If a soldering robot's table runs past its travel, it hits a rubber buffer. Something has to hold that buffer on the axis floor.

1. Buffer: 20 mm diameter, M6 stud 6 mm long, axis horizontal and 26 mm above the floor.
2. Worst case: a 12 kg table at 0.5 m/s with its motor still pushing. The buffer then passes on 660 N along its axis.
3. Floor: aluminium 8 mm thick, with two 5.5 mm holes 14 mm apart, in a line across the travel and 6 mm behind the buffer's seat. Screws can come from below.
4. Room: 39 mm up to a cover, 32 mm between the cover's two ribs, 12 mm from the buffer's seat back to an end plate.

Four per machine, 1200 a year.

The force acts 26 mm above the floor, so the block is a short cantilever: 660 × 26 = 17.2 N m at its foot. A solid section 25 × 12 mm has about 590 mm³ there after the screw holes, so the stress is 29 MPa. Plain 6061 flat bar is enough. I saw it to length and tap it, with no milled shape at all.

The screws work harder than the block. It tips about its rear edge, 6 mm from the screw line, so they share 17,200 / 6 = 2860 N, or 1430 N each. M5 takes that. Their threads are 13 mm deep, so that a screw through the 8 mm floor gets 12 mm of engagement.

The buffer's M6 thread goes right through the 12 mm, which is easier to tap than a blind hole. The block is 34 mm high, which leaves 5 mm under the cover and 5 mm of metal above the buffer's thread.

The part in OpenSCAD (millimetres):

```openscad
// Stop block.

$fn = 96;
eps = 0.01;

PITCH = 0.8;  // M5
CORE = 4.2;
Y_BUFFER_H = 26;
STOP_BLOCK = [25, 12, 34];
STOP_BOLTS = [-7, 7];

width = STOP_BLOCK[0];
thick = STOP_BLOCK[1];
height = STOP_BLOCK[2];

// A blind thread, upwards from z = 0: its core hole runs three pitches on, and ends in the drill's point.
module tap(m, depth) {
    end = depth + 3 * PITCH;
    rotate_extrude()
        polygon([
            [0, -eps],
            [m / 2, -eps],
            [m / 2, depth],
            [CORE / 2, depth],
            [CORE / 2, end],
            [0, end + 0.3 * CORE]
        ]);
}

module tap_through(m, depth) {
    cylinder(d = m, h = depth + 2 * eps, center = true);
}

difference() {
    translate([-width / 2, -thick / 2, 0])
        cube(STOP_BLOCK);

    for (x = STOP_BOLTS)
        translate([x, 0, 0])
            tap(5, 13);

    translate([0, 0, Y_BUFFER_H])
        rotate([90, 0, 0])
            tap_through(6, thick);
}
```
